On a 16 mm switch shaft we need a part that throws a fork and then locks it. Measure from the shaft's axis and from the fork's back face, Z 0.

The fork is 4 mm thick and pivots 65.5 mm from the shaft. An 8 mm pin on a circle of 46.5 mm radius drives it while the shaft turns 60°. During the drive the fork's jaws swing in between pin and shaft, no nearer than 18 mm to the axis. At all other times the fork must not turn: it then presents a hollow of 24.4 mm radius, concentric with the shaft.

The shaft can be cross-drilled to suit. There is free room forward of the fork up to Z 17, where the flange of the shaft's bush stands.

A hand on the handle can put 40 N m on the shaft, with the fork jammed. The part is greased and works indoors. Annual need: 6,000.

Sintering suits this shape at 6,000 a year: every level can be pressed along the axis, and only the holes are machined.

The locking rim lies in the fork's plane. Its radius is 24 mm, 0.4 less than the fork's hollow. Beside the pin it is cut away over 50° to each side, down to 12.2 mm from the axis, so the jaws can pass.

In front of the fork, from Z 4.5 to 16.5, an arm 12 mm thick carries the pin. A hardened 8 × 16 dowel is pressed into it and reaches back through the fork. The jammed case loads it with 40 / 0.0465 = 860 N.

A 5 mm coiled spring pin through the 24 mm hub holds the disc on the shaft. Each of its two shear planes takes 40 / 0.016 = 2.5 kN.

The model, in CadQuery:

```python
"""Drive disc. Its pin throws the fork. Its rim, cut away beside the pin, bars the fork while the pin is turned away from it."""

from math import acos, cos, degrees, radians, sin
import cadquery as cq

EDGE = 0.3
LEVER = 4  # thickness of the fork, and of the full disc in front of it


def polar(radius, angle, centre=(0, 0)):
    return (centre[0] + radius * cos(radians(angle)), centre[1] + radius * sin(radians(angle)))


SHAFT = 16
HUB = 24
CROSS_PIN = 5
DOWEL_SEAT = 7.99  # an undersize reamer for m6 dowel pins of 8
DISC_PIN_RADIUS, DISC_RIM, DISC_GAP, DISC_LENGTH, DISC_CROSS_PIN = 46.5, 24, 50, 16.5, 12.5


def arm(root, tip, length, start, end):
    """A lever between two round ends of the given radii, along X."""
    angle = degrees(acos((root - tip) / length))
    return (
        cq.Workplane("XY", origin=(0, 0, start))
        .moveTo(*polar(root, angle))
        .threePointArc((-root, 0), polar(root, -angle))
        .lineTo(*polar(tip, -angle, (length, 0)))
        .threePointArc((length + tip, 0), polar(tip, angle, (length, 0)))
        .close()
        .extrude(end - start)
    )


def disc_compact():
    rim = LEVER + 0.5
    gap = (
        cq.Workplane("XY")
        .polyline([
            polar(HUB / 2 + 7, -DISC_GAP),
            polar(2 * DISC_RIM, -DISC_GAP),
            polar(2 * DISC_RIM, DISC_GAP),
            polar(HUB / 2 + 7, DISC_GAP),
        ])
        .close()
        .extrude(rim)
        .edges("|Z and <X")
        .fillet(2)
    )
    return (
        cq.Workplane("XY")
        .circle(DISC_RIM)
        .extrude(rim + LEVER)
        .cut(gap)
        .union(arm(HUB / 2, 8.5, DISC_PIN_RADIUS, rim, DISC_LENGTH))
    )


cross_hole = (
    cq.Workplane("XZ")
    .center(0, DISC_CROSS_PIN)
    .circle(CROSS_PIN / 2)
    .extrude(HUB / 2 + 1, both=True)
)

result = (
    disc_compact()
    .faces(">Z")
    .workplane(origin=(0, 0, 0))
    .hole(SHAFT)
    .faces(">Z")
    .workplane(origin=(DISC_PIN_RADIUS, 0, 0))
    .hole(DOWEL_SEAT)
    # chamfered mouths of the two reamed holes
    .faces(">Z")
    .edges("%CIRCLE")
    .filter(lambda e: e.radius() < SHAFT / 2 + EDGE)
    .chamfer(EDGE)
    .cut(cross_hole)
)
```
